The character art gives our toy robot a pointed guard on the left knee, rising above the shin, with a round ear on each side. Children will pull at it. It must stay on at 90 N, even when gripped by the ears, about 61 mm above the floor.

Heights are from the floor, depths forward from the seat.

The seat is a flat on the front of the ABS shin, from a ledge at height 45 to the shin's top at 56.5, and at least 16 mm wide. The shin is made of two halves, whose seam runs up the middle of the seat. On that seam, at height 51, is a 2.7 mm hole through a 1.6 mm wall. Above the shin, the thigh lies just behind the plane of the seat and comes forward of it from height 72. Thigh and shin don't move against each other.

One per toy, 100,000 a year.

The pull acts above the seat, so it tries to peel the guard off from the top. That decides the inside.

The guard is an ABS shell with a 1.6 mm wall, solvent-cemented to the ABS shin. Its rim and a 2.6 mm peg, 2 mm long, meet the seat, but the seat ends at 56.5 and the guard goes on to 71.3. A rib 1.1 mm thick therefore crosses the inside at height 55.2 to 56.3, along the top of the seat. With 90 N at the ears, the moment about the lower edge is 90 x 15.3 = 1,380 N mm. On the rib's lever of 10.4 mm that is 132 N, or about 8 MPa if the rib bore it alone. Its root has a 0.6 mm fillet.

Rim and rib lie on both halves of the shin, so the guard also ties the seam.

The mould opens forward. The dimple in each ear faces sideways and needs a slide, which is the price of that detail.

The model, in CadQuery:

```python
"""Left knee guard."""

import math
import cadquery as cq

WALL, RIB = 1.6, 1.1
SKIN_DRAFT, SEAT_DRAFT = 2.2, 0.6
SHIN_TOP = 56.5
KNEE_PEG_Z = 51
KNEE_PEG_D = 2.6
POINTED_GUARD = [(45.3, 10, 7.5, (0.55, 0.45)), (52, 10.3, 11, (0.55, 0.42)), (60, 9.3, 12.4, (0.6, 0.42)), (66, 7.8, 11.3, (0.6, 0.5)), (69.5, 5.4, 8.3, (0.55, 0.55)), (71.3, 2.4, 3.5, (0.55, 0.55))]
KNEE_BLAZE = [(1.6, 51, 0.8), (2.4, 59, 3), (4, 64, 1.5), (0, 68.2, 1.5)]
KNEE_EAR_Z, KNEE_EAR_D, KNEE_EAR_X = 60.6, 6.6, 10.4
KNEE_RIB_Z, KNEE_RIB_ROOT = SHIN_TOP - 0.2 - RIB, 0.6  # a rib across each guard lies along the top of its seat; rim, peg and rib are solvent-cemented to both halves of the shin
Z = cq.Vector(0, 0, 1)
FRONT = cq.Plane.named("XZ")
SIDEWAYS = cq.Plane(origin=(0, 0, 0), xDir=(0, 0, 1), normal=(0, -1, 0))


def tan(angle):
    return math.tan(math.radians(angle))


def both(points):
    """A symmetric outline from its half on +u."""
    return [*points, *((-u, v, r) for u, v, r in reversed(points) if u)]


def outline(points, w, inset=0):
    """A polygon of (u, v, corner radius) at height w on the front, moved in by inset."""
    flat = [cq.Vector(u, v, 0) for u, v, r in points]
    bends = []
    for k, p in enumerate(flat):
        a, b = (p - flat[k - 1]).normalized(), (flat[(k + 1) % len(flat)] - p).normalized()
        p = p + Z.cross(a + b) * (inset / (1 + a.dot(b)))
        radius, turn = points[k][2] - math.copysign(inset, a.cross(b).z), a.getAngle(b)
        leg = radius * math.tan(turn / 2)
        bends.append((p - a * leg, p + (b - a).normalized() * (radius / math.cos(turn / 2) - radius), p + b * leg))
    path = cq.Workplane("XZ", origin=(0, -w, 0)).moveTo(bends[0][0].x, bends[0][0].y)
    for here, following in zip(bends, bends[1:] + bends[:1]):
        path = path.threePointArc(here[1], here[2]).lineTo(following[0].x, following[0].y)
    return path.wire().val()


def slab(points, w0, w1, draft):
    """An outline drawn from w0 to w1, where it is smaller by the draft."""
    return cq.Solid.makeLoft([outline(points, w0), outline(points, w1, (w1 - w0) * tan(draft))], True)


def peg(at, way, d, length, draft):
    """A boss or hole of diameter d at its start, widening by the draft."""
    return cq.Workplane(obj=cq.Solid.makeCone(d / 2, d / 2 + length * tan(draft), length, cq.Vector(*at), cq.Vector(*way)))


def arch(side, v, u0, u1, high, full, tilt):
    """Half a section, from u0 over the crown to u1. full is (flank, crown): 0.55 an ellipse, 1 nearly square."""
    middle, quarters = (u0 + u1) / 2, []
    flank, crown = full[0] * high, full[1]
    for u, way in ((u0, 1), (u1, -1)):
        knee = u + way * flank * tan(SKIN_DRAFT)
        quarters.append([(u, 0), (knee, flank), (middle + crown * (knee - middle), high), (middle, high)][::way])
    curves = [cq.Edge.makeBezier([side.toWorldCoords((u, v + w * tan(tilt), w)) for u, w in poles]) for poles in quarters]
    base = cq.Edge.makeLine(side.toWorldCoords((u1, v, 0)), side.toWorldCoords((u0, v, 0)))
    return cq.Wire.assembleEdges([*curves, base])


def faired(rows, count):
    """Rows at even steps, on curves that pass through the given ones and never overshoot them."""
    steps = [math.hypot(b[0] - a[0], max(abs(q - p) for p, q in zip(a[1:4], b[1:4]))) for a, b in zip(rows, rows[1:])]
    rates = [[(q - p) / h for p, q in zip(a, b)] for a, b, h in zip(rows, rows[1:], steps)]
    slopes = [rates[0], *([2 * p * q / (p + q) if p * q > 0 else 0 for p, q in zip(a, b)] for a, b in zip(rates, rates[1:])), rates[-1]]
    out = []
    for i in range(count):
        s, k = i * sum(steps) / (count - 1), 0
        while k < len(steps) - 1 and s > steps[k]:
            s, k = s - steps[k], k + 1
        t, h = s / steps[k], steps[k]
        out.append([(1 + 2 * t) * (1 - t) ** 2 * a + t * (1 - t) ** 2 * h * p + t * t * (3 - 2 * t) * b + t * t * (t - 1) * h * q for a, b, p, q in zip(rows[k], rows[k + 1], slopes[k], slopes[k + 1])])
    return out


def walled(rows, wall):
    """The rows of the room that a wall leaves inside (or of a layer laid on, if negative)."""
    fine, size = faired(rows, 400), abs(wall)
    low, high = rows[0][0] + wall, rows[-1][0] - wall
    out = []
    for row in faired([r for r in fine if low <= r[0] <= high], 13):
        v = low if not out else high if len(out) == 12 else row[0]
        near = [(r, math.copysign(math.sqrt(size ** 2 - (r[0] - row[0]) ** 2), wall)) for r in fine if abs(r[0] - row[0]) <= size]
        inner, outer = (max, min) if wall > 0 else (min, max)
        out.append([v, inner(r[1] + t for r, t in near), outer(r[2] - t for r, t in near), outer(r[3] - t for r, t in near), *row[4:]])
    return out


def half(side, rows, wall=0, ruled=False):
    """Half a sculpted body, lofted through rows (v, u0, u1, height, fullness); its flat ends lean by the draft. With wall: the room inside it."""
    rows = [(*r[:4], *r[4]) for r in rows]
    if not ruled:
        rows = walled(rows, wall) if wall else faired(rows, 13)
    share = [(r[0] - rows[0][0]) / (rows[-1][0] - rows[0][0]) for r in rows]
    sections = [arch(side, *r[:4], r[4:], SKIN_DRAFT * (1 - 2 * s)) for r, s in zip(rows, share)]
    return cq.Workplane(obj=cq.Solid.makeLoft(sections, ruled))


def wide(rows):
    """Rows (v, half width, height, fullness) of a symmetric body."""
    return [(v, -u, u, *rest) for v, u, *rest in rows]


def knee_guard_skin():
    """From its seat on the shin."""
    rows = wide(POINTED_GUARD)
    blaze = half(FRONT, rows, -0.5).intersect(cq.Workplane(obj=slab(both(KNEE_BLAZE), 6, 40, 0.7)))
    ear = [(x, KNEE_EAR_Z - KNEE_EAR_D / 2, KNEE_EAR_Z + KNEE_EAR_D / 2, KNEE_EAR_D - 0.6, (0.85, 0.62)) for x in (-KNEE_EAR_X, KNEE_EAR_X)]
    pin = (
        cq.Workplane("XZ", origin=(0, 0, KNEE_PEG_Z))
        .circle(KNEE_PEG_D / 2)
        .extrude(-2)
        .faces(">Y")
        .edges()
        .fillet(0.4)
    )
    return half(FRONT, rows).union(blaze).union(half(SIDEWAYS, ear, ruled=True)).union(pin)


def knee_guard_room():
    lean = 21 * tan(SEAT_DRAFT)
    rib = (
        cq.Workplane("YZ")
        .polyline([(1, KNEE_RIB_Z), (1, KNEE_RIB_Z + RIB), (-20, KNEE_RIB_Z + RIB + lean), (-20, KNEE_RIB_Z - lean)])
        .close()
        .extrude(15, both=True)
    )
    return (
        half(FRONT, wide(POINTED_GUARD), WALL)
        .cut(rib)
        .edges()
        .filter(lambda edge: edge.Center().y < -WALL and abs(edge.Center().z - KNEE_RIB_Z) < 2 * RIB)
        .fillet(KNEE_RIB_ROOT)
        .cut(peg((0, 1, KNEE_PEG_Z), (0, -1, 0), KNEE_PEG_D + 0.4, 21, SEAT_DRAFT))
    )


guard = knee_guard_skin().cut(knee_guard_room())
for way in (1, -1):
    knee_dimple = peg((way * (KNEE_EAR_X - 1), -2.7, KNEE_EAR_Z), (way, 0, 0), 2.8, 5, 2)
    guard = guard.cut(knee_dimple)

result = guard
```
